A small tracked carrier has its suspension shocks hung between two aluminium side plates. This part carries the top eye of a shock and also holds the plates apart. Ten of the 14 in each machine carry shocks; four only space the plates. That makes 840 a year.

Measured from the middle plane between the plates:
- The plates' inner faces lie at ±22 mm. They are 6 mm thick, each with a 9 mm hole on the part's axis.
- The shock's eye is centred, 11 mm wide with a 15 mm bore. It must swing freely but not wander sideways.
- A loose sleeve, 19 mm outside and 15.1 mm bore, fills the space from +5.7 to +22 mm once the shock is on.
- Worst load: 2,500 N across the axis, at the eye.
- Mud and water reach it.

The pin is 44 mm long, so its end faces set the plates' distance. M8 screws through the 9 mm holes clamp it. At 10 kN of screw tension and 0.15 friction each end holds 1,500 N, against 1,250 N of load.

One side is a 19 mm collar that ends 5.7 mm from the middle. The other is plain, so eye and sleeve slide on from there. The eye then has 0.2 mm of float on each side. The plain part is 14.92 mm, a running fit in the eye.

As a beam on its ends it sees at most 2,500 × 44 / 4 = 27.5 N m, or 84 MPa. Free-cutting steel carries that and turns quickly at 840 a year. The M8 threads are 12.5 mm deep, and their drill points stop short of each other, so the middle stays solid. Black zinc plate protects it.

CAD program (build123d, mm):

```python
"""Upper shock pin."""

from build123d import *

RUN = 0.08  # a running or sliding fit, taken off the shaft
FLOAT = 0.2  # the shock eye's end float, on each side
PIN_THREAD = 12.5
PLATE_IN = 22
PIN_D = 15
PIN_COLLAR_D = 19
EYE_W = 11


def outline(points, radius=0):
    with BuildSketch() as sketch:
        Polygon(*(points if sum(a[0] * b[1] - a[1] * b[0] for a, b in zip(points, points[1:] + points[:1])) > 0 else points[::-1]), align=None)
        if radius:
            fillet(sketch.vertices(), radius)
    return sketch.sketch


def turned(*points):
    """A piece revolved about z from (diameter, z) points."""
    with BuildPart() as part:
        with BuildSketch(Plane.XZ):
            add(outline([(d / 2, z) for d, z in points]))
        revolve(axis=Axis.Z)
    return part.part


def drill_point(d):
    return 0.3 * d


TAP_DRILL = {3: 2.5, 4: 3.3, 5: 4.2, 6: 5, 8: 6.8, 10: 8.5}
COARSE = {3: 0.5, 4: 0.7, 5: 0.8, 6: 1, 8: 1.25, 10: 1.5}


def blind_thread(m, depth, face=0, way=-1, pitch=None):
    """(diameter, z) points of a blind tapped hole, from its drill point out to the face."""
    core, drilled = m - pitch if pitch else TAP_DRILL[m], depth + 3 * (pitch or COARSE[m])
    return [(0, face + way * (drilled + drill_point(core))), (core, face + way * drilled), (core, face + way * depth), (m, face + way * depth), (m, face)]


half = PLATE_IN

d, collar = PIN_D - RUN, -EYE_W / 2 - FLOAT

result = turned(*blind_thread(8, PIN_THREAD, -half, 1), (PIN_COLLAR_D, -half), (PIN_COLLAR_D, collar), (d, collar), (d, half - 0.3), (d - 0.6, half), *blind_thread(8, PIN_THREAD, half)[::-1])
```
